This part links a crankpin to a crosshead in a three-plunger water pump. We need 18,000 a year.

Measured from the crankpin's axis:
- The steel crankpin is 28.95 mm in diameter and 16.5 mm long between its webs, with 1.5 mm fillets at both ends.
- The steel crosshead pin, 12 mm in diameter, lies parallel at 61 mm. The slot around it is 11.95 mm wide there; its floor is 10 mm beyond the pin's axis and its mouth, 10 mm behind, is 22.8 mm high.
- A separate cap closes the other half of the crankpin. Its M6 screws stand 19.5 mm to each side and reach 14.4 mm past the joint. Two lips on the cap, 48 mm apart, reach 2 mm past it.
- Case walls stay 35 mm away.

The rod pushes with 4.87 kN once a turn at 950 rpm and swings 8.5° each way. Oil is only splashed about.

The load is nearly all push, so the shank can be light. I die-cast the rod in A380 aluminium and let it run bare on both steel pins, which saves shells and bushes. The big end is 16 mm wide. After the chamfers that clear the crankpin's fillets, 13 mm bears, at 4870 / (29 × 13) = 13 MPa. The small end, 11 mm wide, bears 37 MPa.

The shank is 9 mm thick with a 2.5 mm recess in each side, which keeps the walls even for casting. Its thinnest section sees about 55 MPa.

At the joint a step 47.97 mm wide fits between the cap's lips with 0.03 mm of play, so the cap returns to the place in which the pair was bored. That holds only for its own cap, the same way round: the step also takes a cap that is turned round or comes from another rod. With the bore only 0.025 mm off the step's middle, a turned cap stands 0.05 mm out of line, which is all the play that the crankpin has. So each pair gets a number from 1 to 99, 3 mm high, on the flats of two adjoining lugs, one on the rod and one on the cap, and is fitted with the two numbers on the same side. A laser engraves them once the pair is screwed together for boring, at the lugs' ends away from the joint, where the flats are over 4 mm wide and hold two digits. The numbers start again after 99, so the three pairs in a pump must have different ones. A punch would press on only 2.5 mm of wall over the screw. I ask the cap's designer for the same note on the cap's drawing. The bore's edge is relieved at the joint by 0.6 mm so that it can't scrape oil off the pin. Two 3 mm holes, above and below the small end, let oil in away from the loaded side.

CAD program (CadQuery, mm):

```python
"""Connecting rod, drawn lying on its side: X runs from the crankpin's axis to the crosshead pin, Y is up in the pump and Z lies along the pins."""

import cadquery as cq

SIDES = (-1, 1)
STOCK = 0.5  # on die-cast faces that are machined
SMALL_LEAD_IN = 0.4
ROD = 61
CRANKPIN = 29
PIN_FILLET = 1.5
SPLASH_HOLE = 3
BIG_D, BIG_W, SMALL_D, SMALL_W, SHANK_H, SHANK_W = 40, 16, 18, 11, 15, 9
ROD_BOLT = 19.5
ROD_LUG = 15
LUG_W = 11  # a flat of one lug takes the pair's number, engraved before boring; it differs from pair to pair, so it isn't drawn
LUG_SPAN = 54
REGISTER = 48
REGISTER_PLAY = 0.03
REBATE = 2.3
SPLIT_RELIEF = 0.6
EYE = 12.03


def big_end(lug):
    """Half of the big end with its two bolt lugs, as cast."""
    lugs = cq.Workplane("YZ", origin=(-STOCK, 0, 0)).slot2D(LUG_SPAN, LUG_W).extrude(lug + STOCK)
    half = cq.Workplane("XY", origin=(-STOCK, 0, 0)).box(BIG_D, 2 * BIG_D, BIG_D, centered=(False, True, True))
    return (
        cq.Workplane("XY")
        .circle(BIG_D / 2)
        .extrude(BIG_W / 2, both=True, taper=2)
        .union(lugs)
        .intersect(half)
    )


def rod_casting():
    shank = (
        cq.Workplane("XY")
        .polyline([
            (CRANKPIN / 2 + 2, -SHANK_H / 2 - 0.5),
            (ROD, 1 - SHANK_H / 2),
            (ROD, SHANK_H / 2 - 1),
            (CRANKPIN / 2 + 2, SHANK_H / 2 + 0.5),
        ])
        .close()
        .extrude(SHANK_W / 2, both=True, taper=3)
    )
    small_end = (
        cq.Workplane("XY", origin=(ROD, 0, 0))
        .circle(SMALL_D / 2)
        .extrude(SMALL_W / 2, both=True, taper=2)
    )
    casting = big_end(ROD_LUG).union(shank).union(small_end)
    for s in SIDES:
        plane = cq.Plane(origin=(35.5, 0, s * SHANK_W / 2), xDir=(1, 0, 0), normal=(0, 0, -s))
        casting = casting.cut(cq.Workplane(plane).slot2D(29, 7).extrude(2.5, taper=10))
    return casting


def machined_big_end(casting, joint, bolt_hole):
    """joint: half the outline of the joint, from the bore outward. Its edge at the bore is relieved, so that it can't scrape the pin."""
    edge = CRANKPIN / 2 + SPLIT_RELIEF
    outline = [(2, edge - 2), (0, edge), *joint, (-5, joint[-1][1])]
    split = (
        cq.Workplane("XY")
        .polyline(outline + [(x, -y) for x, y in reversed(outline)])
        .close()
        .extrude(BIG_W, both=True)
    )
    # clears the crankpin's fillets
    bore = (
        cq.Workplane("XZ")
        .polyline([
            (0, -BIG_W / 2),
            (CRANKPIN / 2 + PIN_FILLET, -BIG_W / 2),
            (CRANKPIN / 2, PIN_FILLET - BIG_W / 2),
            (CRANKPIN / 2, BIG_W / 2 - PIN_FILLET),
            (CRANKPIN / 2 + PIN_FILLET, BIG_W / 2),
            (0, BIG_W / 2),
        ])
        .close()
        .revolve(360, (0, 0), (0, 1))
    )
    bolts = (
        cq.Workplane("YZ", origin=(-2, 0, 0))
        .pushPoints([(s * ROD_BOLT, 0) for s in SIDES])
        .circle(bolt_hole / 2)
        .extrude(ROD_LUG + 3)
    )
    return casting.cut(split).cut(bore).cut(bolts)


def make_connecting_rod():
    flank = (REGISTER - REGISTER_PLAY) / 2
    joint = [(0, flank - SMALL_LEAD_IN), (SMALL_LEAD_IN, flank), (REBATE, flank), (REBATE, LUG_SPAN)]
    eye = cq.Workplane("XY", origin=(ROD, 0, 0)).circle(EYE / 2).extrude(SMALL_W, both=True)
    # oils the pin from above and below, off its loaded side
    splash_hole = (
        cq.Workplane("XZ", origin=(ROD, 0, 0))
        .circle(SPLASH_HOLE / 2)
        .extrude((SMALL_D + 1) / 2, both=True)
    )
    return machined_big_end(rod_casting(), joint, 6).cut(eye).cut(splash_hole)


result = make_connecting_rod()
```
